- This deck carries the cells, controller and breadboard of a small robot car, above a motor driver whose wiring pupils should be able to see.
- Datum: x forward from the wheel axle, y left, in mm.
- Three M3 posts support it from below: (1, 0), (−103, 42), (−103, −42).
- Controller, 53.3 along x and 68.6 along y, its front left corner at (−0.9, 55), on M3 posts: (−3.4, 39.8), (−46.6, −11.0), (−18.6, −11.0). Its sockets face left and must be free beyond y 55.
- Cell holder, 58 x 95, centred on (−84.4, 2.5): M3 at (−84.4, 41.25) and (−84.4, −36.25).
- Breadboard, 46 x 35, stuck down, centred on (−23.5, −31.8).
- Motor driver, 58 x 56, centred on (−59, 0), on the lower deck, 40 mm below this one.
- A turning sensor head sweeps the space ahead of x 31.
- Load: a 20 N push anywhere on the holder, controller or breadboard.
- 4,000 a year, used indoors.

Pupils should see the wiring below, so the deck is clear acrylic. From straight above it shows little, as the holder, controller and breadboard cover over nine tenths of the driver. Pupils must look in from the sides, through the 40 mm between the decks, or at a slant through the clear margins. It is flat, and laser cutting makes it without a tool.

A rectangle of 150 x 100 mm holds all three units. Its front edge is at x 22, 9 mm short of the head's sweep. Its left edge is at y 50, so the controller's sockets hang over it and plugs go in freely.

The deck is 3 mm thick, a stock size of acrylic sheet, and the M3 screws are long enough for it. At 2.6 mm it would be strong enough too, but sheet is not stocked in that, and the deck would bend about half as much again. The worst push is at the controller's front outer corner, 50 mm outside the line from the front post to the left rear one. That makes 20 x 50 = 1,000 N mm over the 112 mm between those posts, or 6 MPa. Even three times that at a screw hole stays well under the 60 MPa or so at which acrylic breaks. A push midway between front and rear posts bends the deck about 0.7 mm. At the controller's outer corner it sinks about 3 mm: 20 x 50² x (78 + 50) / (3 x 3,000 x 252), where 78 mm is from that line to the right rear post, 3,000 MPa is acrylic's stiffness and 252 mm⁴ is the section's.

All eight holes are 3.4 mm.

CAD program (CadQuery, mm):

```python
"""Upper plate."""

import cadquery as cq

PLATE_HOLE = 3.4  # ISO 273 medium for M3
UPPER_L, UPPER_W, UPPER_T, UPPER_X = 150, 100, 3, -53  # 3 is a stock thickness of acrylic sheet
LONG_POSTS = [(1, 0), (-103, 42), (-103, -42)]
UNO_CORNER = (-54.2, 55)
UNO_HOLES = [(15.24, 50.8), (66.04, 7.62), (66.04, 35.56), (13.97, 2.54)]  # the last carries no post
TRAY_X = -84.4
TRAY_Y = 2.5
CELLS = 6
CELL_PITCH = 15.5
CELL_YS = [((CELLS - 1) / 2 - k) * CELL_PITCH for k in range(CELLS)]  # from the left
BOARD_POSTS = [(UNO_CORNER[0] + v, UNO_CORNER[1] - u) for u, v in UNO_HOLES[:3]]
TRAY_SCREWS = [(TRAY_X, TRAY_Y + y) for y in (CELL_YS[0], CELL_YS[-1])]

plate = (
    cq.Workplane("XY")
    .center(UPPER_X, 0)
    .box(UPPER_L, UPPER_W, UPPER_T, centered=(True, True, False))
    .edges("|Z")
    .fillet(1)
    .faces(">Z")
    .workplane(origin=(0, 0, 0))
    .pushPoints(LONG_POSTS + BOARD_POSTS + TRAY_SCREWS)
    .hole(PLATE_HOLE)
)

result = plate
```
